Each front corner of a robot vacuum has a side brush that turns at 150 rpm, and this part holds its bristles on the drive; 200,000 a year. The chassis' underside is 10 mm above the floor, with a 13 mm hole round the shaft. The shaft is a 4.5 mm square that ends 11 mm above the floor, runs up to 17.2 mm, and has an M2 thread in its end. Two bought nylon tufts, 3 mm thick and 70 mm long, must sweep a radius of 75 mm and droop to the floor. A stalled drive gives 0.1 N·m. Hair and grit must stay out of the hole, and the user must be able to change the brush.

Nylon takes knocks from skirting boards and cables, and moulding forms the hub in one piece. Its neck goes up through the chassis' hole and fits the shaft with a 4.7 mm square socket. An M2 screw from below bears on a 2 mm floor, with its head sunk in the hub, so one screw frees the brush.

Two sockets of 3.1 mm lie at right angles, 6 mm above the floor, each cored by a slide. They run from 4.6 to 12 mm from the axis. A 70 mm tuft therefore ends close to 75 mm, and 7.4 mm of its length is glued. A stall puts only 0.1 / 0.075 = 1.3 N on the bristle tips.

Above the tufts a thin disc of 22 mm diameter covers the 13 mm hole and runs 1.4 mm under the chassis at its edge, save on the robot's outer side, where the chassis' underside steps up 6.6 mm from the shaft's axis. The disc's top rises toward the neck, and leaves 0.8 mm under the hole's lip all round. Hair has to pass that gap before it can reach the shaft.

The part in CadQuery (millimetres):

```python
"""Brush hub."""

import cadquery as cq

DRAFT = 0.6  # degrees, on the sides of the square socket; the tufts' bores are straight
SKIRT_Z = 19  # height of the drive's underside above the floor; the neck ends 2 mm below it
TUFT_Z = 6
TUFT_D = 3
BRUSH_SQUARE = 4.5

TUFT_SEAT = (4.6, 12)  # from the axis

shield = TUFT_Z + 1.4
hub = (
    cq.Workplane("XZ")
    .polyline([
        (1.3, 9),
        (2.5, 9),
        (2.7, TUFT_Z - 2.6),
        (4.2, TUFT_Z - 2.6),
        (4.4, shield),
        (11, shield),
        (11, shield + 1.2),
        (4.7, shield + 2),
        (4.5, SKIRT_Z - 2),
        (1.3, SKIRT_Z - 2),
    ])
    .close()
    .revolve(360, (0, 0, 0), (0, 1, 0))
)

square = cq.Sketch().rect(BRUSH_SQUARE + 0.2, BRUSH_SQUARE + 0.2).vertices().fillet(0.4)
hub = hub.cut(
    cq.Workplane("XY", origin=(0, 0, SKIRT_Z - 2))
    .placeSketch(square)
    .extrude(11 - (SKIRT_Z - 2), taper=DRAFT)
)

for plane, sign in (("YZ", 1), ("XZ", -1)):
    # round below, straight flanks above, with the top of the circle standing out of the flat
    socket = (
        cq.Workplane(plane)
        .workplane(offset=sign * 3.6)
        .moveTo(-2.6, TUFT_Z)
        .threePointArc((0, TUFT_Z - 2.6), (2.6, TUFT_Z))
        .lineTo(2.7, shield + 1)
        .lineTo(1, shield + 1)
        .threePointArc((0, TUFT_Z + 2.6), (-1, shield + 1))
        .lineTo(-2.7, shield + 1)
        .close()
        .extrude(sign * (TUFT_SEAT[1] - 3.6))
    )
    bore = (
        cq.Workplane(plane)
        .workplane(offset=sign * TUFT_SEAT[0])
        .moveTo(0, TUFT_Z)
        .circle((TUFT_D + 0.1) / 2)
        .extrude(sign * (TUFT_SEAT[1] - TUFT_SEAT[0]))
    )
    hub = hub.union(socket).cut(bore)

result = hub
```
